A desktop robot picks up pieces of up to 50 g between two flat fingers, and this is one of them; at two per robot, the yearly need is 800. The front pivot is the datum, x forward, with the opposite finger toward −y. Here the finger turns on a flanged bush with a 3.96 mm shank, 3.2 mm long. A second pivot at (−16, 7) mm has an M3 screw clamped to the finger. Together they move it sideways without turning it, apart from a little play.

The jaws should meet when the two front pivots are 10 mm apart, and thin pieces must be held too. At least 25 mm of jaw is wanted ahead of the pivot. Each jaw presses with 1 to 1.5 N; in a crash the tip takes 3.6 N square to the finger's flat side.

Play in the pivots would let the tips spread and drop a thin piece. The jaw is therefore turned 1° inward: over its 28 mm the tip stands 0.5 mm ahead, touches first, and the jaws come parallel as the grip takes up the play.

The jaw's face lies 4.5 mm inboard of the pivot at its root and 5 mm at the tip, so the tips meet with the pivots 10 mm apart. A 4.5 mm radius round the pivot leaves 2.5 mm about the reamed 4 mm bush hole.

Laser-cut 3 mm acrylic is enough. The jaw is 5 mm wide: a crash gives 3.6 × 27 / 7.5 = 13 MPa, while gripping gives up to 1.5 × 27 / 12.5 = 3 MPa. A 4.6 mm bar runs back to the second pivot, with 1.5 mm blends at the loaded corners. Turned over, the same piece serves the other side.

CAD program (CadQuery, mm):

```python
"""Finger. The front pivot is its origin and its jaw faces -y; the other finger is the same piece turned over."""

import math
import cadquery as cq

T = 3  # acrylic sheet
BLEND_R = 1.5
EDGE_R = 0.8
CLOSE_HOLE = 3.1  # locates the second pivot's M3 screw
PITCH_R = 12.5  # less IDLER_Y, this gives the second pivot's y
BAR_W = 4.6
EYE_D = 7
IDLER_X, IDLER_Y = 16, 5.5
FINGER_L, FINGER_W, FINGER_IN = 28, 5, 4.5  # beyond the front pivot; its jaw lies inboard of that pivot
FINGER_TOE = 1  # degrees inward: the tips meet first, and the jaws come parallel as the grip takes up play and flex
BUSH_HOLE = 4

heel = (-IDLER_X, PITCH_R - IDLER_Y)

bar = (
    cq.Workplane("XY")
    .center(heel[0] / 2, heel[1] / 2)
    .slot2D(math.hypot(*heel) + BAR_W, BAR_W, math.degrees(math.atan2(heel[1], heel[0])))
    .extrude(T)
)
jaw = (
    cq.Workplane("XY")
    .box(FINGER_L, FINGER_W, T, centered=False)
    .translate((0, -FINGER_IN, 0))
    .rotate((0, 0, 0), (0, 0, 1), -FINGER_TOE)
)
heel_eye = cq.Workplane("XY").center(*heel).circle(EYE_D / 2).extrude(T)

finger = cq.Workplane("XY").circle(FINGER_IN).extrude(T).union(jaw).union(bar).union(heel_eye)

# the corners where the bar and the jaw meet the eyes
finger = (
    finger.edges("|Z")
    .filter(lambda e: e.Center().x < FINGER_L / 2 and e.Center().y > -FINGER_IN / 2)
    .fillet(BLEND_R)
)
# the tip
finger = finger.edges("|Z").filter(lambda e: e.Center().x > FINGER_L - 1).fillet(EDGE_R)

finger = (
    finger.faces(">Z").workplane(origin=(0, 0, 0)).pushPoints([heel]).hole(CLOSE_HOLE)
    .faces(">Z").workplane(origin=(0, 0, 0)).hole(BUSH_HOLE)
)

result = finger
```
